The front mudguard of a tricycle is fixed to the fork behind the wheel; its forward end needs a support from the fork. Take the wheel's centre as datum.

On each side an M8 screw enters the fork 30 mm behind and 8 mm above the datum. The fork's outer faces are 74 mm from the mid-plane, and its legs reach 18 mm above the screws' axes. Between each face and the screw's 16 mm washer sits a collar, 11 mm outside and 3 mm wide, which takes the clamp. Your part locates on these collars.

At the top it carries a small steel tab, whose underside is 224.8 mm above the datum. A rivet with a 7 mm head passes through the tab directly above the datum. The mudguard is 62 mm wide, and its edges hang to a radius of 217 mm. The tyre's radius is 199 mm and it is 47 mm wide. The cranks sweep past 90 mm from the mid-plane.

The mudguard weighs about 50 g. Wet, visible; 10,000 a year.

So light a mudguard needs only a wire, and the collars leave 3 mm for it. I bend one 3 mm S235 wire into a hoop over the wheel, with the tab welded on top, and chrome it.

Each end wraps three quarters round its collar, with 0.1 mm of play, so the eye locates while the collar takes the clamp. The wire lies against the fork and reaches 77 mm from the mid-plane, 13 mm inside the cranks.

From the eyes the legs rise and lean inward to 36 mm from the mid-plane, outside the tyre. There they turn in and pass about 2 mm below the mudguard's edges, then run level under the tab, about 23 mm above the tyre.

The top run lies 6 mm forward of the wheel's centre, so the rivet's head clears the wire by 1 mm. The bends above the eyes have a 4.8 mm radius, over one and a half wire diameters.

The model, in OpenSCAD:

```openscad
// Stay. z counts from the ground, so the wheel's centre lies at z = FRONT_R; y points to the rear.

$fn = 96;

FRONT_R = 199;
FORK_X = 66;
FORK_Z = 207;
CROWN_Y = 237;
OVAL = [16, 36];
FORK_OUT = FORK_X + OVAL[0] / 2;
FORK_BOLTS = [30, 54];
FENDER_T = 2;
FRONT_FENDER_R = CROWN_Y - OVAL[0] / 2;
STAY_D = 3;
STAY_Y = 6;
STAY_R = 4.8;
TAB = [14, 22, 2];
STAY_COLLAR_D = 11;  // in the stay's eye, it takes the screw's clamp off the wire

function unit(v) = v / norm(v);
function xyz(c) = [c[0], c[1], c[2]];

// Stations [point, direction] along the bend of radius r at corner b.
function bend(b, way_in, way_out, r) =
    let (
        angle = acos(way_in * way_out),
        start = b - way_in * r * tan(angle / 2),
        inward = unit(way_out - way_in * (way_in * way_out)),
        steps = ceil(angle / 360 * $fn)
    )
    [for (i = [0:steps])
        let (a = angle * i / steps)
        [start + r * (way_in * sin(a) + inward * (1 - cos(a))),
         way_in * cos(a) + inward * sin(a)]];

// Straights and bends through corners [x, y, z, bend radius].
function path_through(corners) =
    let (
        points = [for (c = corners) xyz(c)],
        last = len(points) - 1,
        ways = [for (i = [0:last - 1]) unit(points[i + 1] - points[i])],
        stations = [
            [points[0], ways[0]],
            for (i = [1:last - 1]) each bend(points[i], ways[i - 1], ways[i], corners[i][3]),
            [points[last], ways[last - 1]]
        ]
    )
    // where two bends meet without a straight, one station is enough
    [for (i = [0:len(stations) - 1])
        if (i == 0 || norm(stations[i][0] - stations[max(i - 1, 0)][0]) > 1e-4) stations[i]];

// Side vector u, carried along the path without twist.
function sides(path, u, i = 0, done = []) =
    i == len(path) - 1 ? concat(done, [u]) :
    let (t = path[i][1], next = path[i + 1][1])
    sides(path, unit(u - (t + next) * (u * next) / (1 + t * next)), i + 1, concat(done, [u]));

// Round wire of diameter d along path; u is square to the path's start.
module wire(path, d, u) {
    n = $fn;
    m = len(path);
    us = sides(path, u);
    points = [for (i = [0:m - 1])
        let (v = cross(path[i][1], us[i]))
        for (k = [0:n - 1])
            path[i][0] + d / 2 * (us[i] * cos(360 * k / n) + v * sin(360 * k / n))];
    faces = [
        [for (k = [0:n - 1]) k],
        for (i = [0:m - 2]) for (k = [0:n - 1])
            let (j = (k + 1) % n)
            [i * n + k, (i + 1) * n + k, (i + 1) * n + j, i * n + j],
        [for (k = [n - 1:-1:0]) (m - 1) * n + k]
    ];
    polyhedron(points = points, faces = faces, convexity = 10);
}

STAY_TOP = FRONT_R + FRONT_FENDER_R - FENDER_T - TAB[2] - STAY_D / 2 - 0.2;

function stay_corners() =
    let (
        x = FORK_OUT + STAY_D / 2,
        y = FORK_BOLTS[0],
        e = (STAY_COLLAR_D + STAY_D) / 2 + 0.1,
        r = STAY_R,
        eye = [
            [x, y - 3, FORK_Z + e, 0],
            for (s = [[1, 1], [1, -1], [-1, -1]]) [x, y + s[0] * e, FORK_Z + s[1] * e, e]
        ],
        half = concat(eye, [
            [x, y - e, FORK_Z + 24, r],
            [36, -STAY_Y, STAY_TOP - 17, r],
            [16, -STAY_Y, STAY_TOP, r]
        ])
    )
    concat(
        [for (c = half) [-c[0], c[1], c[2], c[3]]],
        [for (i = [len(half) - 1:-1:0]) half[i]]
    );

wire(path_through(stay_corners()), STAY_D, [1, 0, 0]);
```
